A rope gripper's long jaws stay parallel only if they are carried at two places, and this swinging arm, used in pairs, carries them at one end, with no spring or lever to turn it. It hangs on a 13.84 mm pivot pin and holds, 50 mm above it, a key that must turn with it: two half rounds of 9.9 mm radius, with middles 8 mm apart across the arm. The room between jaw and side plate is 6.75 mm, the arm swings 13° one way and 21.5° the other, its share of the rope's pull is 4.45 kN at the key, and a year's output takes 12,000.

With only a pivot and a key to join, the arm is a short flat plate, 6.35 mm thick, which leaves 0.2 mm of play on each side.

The pull at the key makes 4.45 kN × 50 mm = 222 N m, and the arm has to pass it into the key as a turning moment. The hole therefore follows the key's two lobes, with corners rounded to 2.1 mm. A head of 25 mm radius leaves 11 mm of metal beyond the lobes. The pivot's eye is 14.5 mm in radius, and hollow flanks of 25 mm radius run from one to the other without a notch.

The quantity carries a blanking die. Blanking alone is too rough for the fits, so the pivot hole is reamed and the key's hole broached. 42CrMo4 at 48 HRC stands the pressure in the key's corners, and the surface is phosphated.

The model, in CadQuery:

```python
"""Free cam."""

from math import acos, atan2, cos, hypot, sin
import cadquery as cq

CAM_T = 6.35
CAM_ARM = 50
CAM_R = 25
LOBE_R = 10
LOBE_OFFSET = 8
S_CORNER = 2.1
JAW_PIN = 14
EYE_R = 14.5


def outline(corners):
    """The wire of a belt laid round the corners' circles."""
    spans = list(zip(corners, corners[1:] + corners[:1]))
    normals = [
        atan2(by - ay, bx - ax) - acos((ra - rb) / hypot(bx - ax, by - ay))
        for (ax, ay, ra), (bx, by, rb) in spans
    ]

    def touch(corner, normal):
        x, y, r = corner
        return (x + r * cos(normal), y + r * sin(normal))

    belt = cq.Workplane("XY").moveTo(*touch(corners[0], normals[0]))
    for (a, b), normal, following in zip(spans, normals, normals[1:] + normals[:1]):
        belt = belt.lineTo(*touch(b, normal)).tangentArcPoint(touch(b, following), relative=False)
    return belt.close()


def s_section():
    """Two half rounds, offset along their diameter, about the upper one's middle."""
    heel, toe = LOBE_OFFSET - LOBE_R, LOBE_OFFSET + LOBE_R
    return (
        cq.Workplane("XY")
        .moveTo(LOBE_R, 0)
        .threePointArc((0, LOBE_R), (-LOBE_R, 0))
        .lineTo(heel, 0)
        .threePointArc((LOBE_OFFSET, -LOBE_R), (toe, 0))
        .close()
    )


def key_hole():
    return (
        s_section()
        .extrude(CAM_T)
        .edges("|Z")
        .fillet(S_CORNER)
        .translate((-LOBE_OFFSET / 2, CAM_ARM, 0))
    )


CAM_SIDE = [(0, 0, EYE_R), (41, 11, -25), (0, CAM_ARM, CAM_R)]
corners = [*CAM_SIDE, (-41, 11, -25)]

result = (
    outline(corners)
    .extrude(CAM_T)
    .faces(">Z")
    .workplane(origin=(0, 0, 0))
    .hole(JAW_PIN)
    .cut(key_hole())
)
```
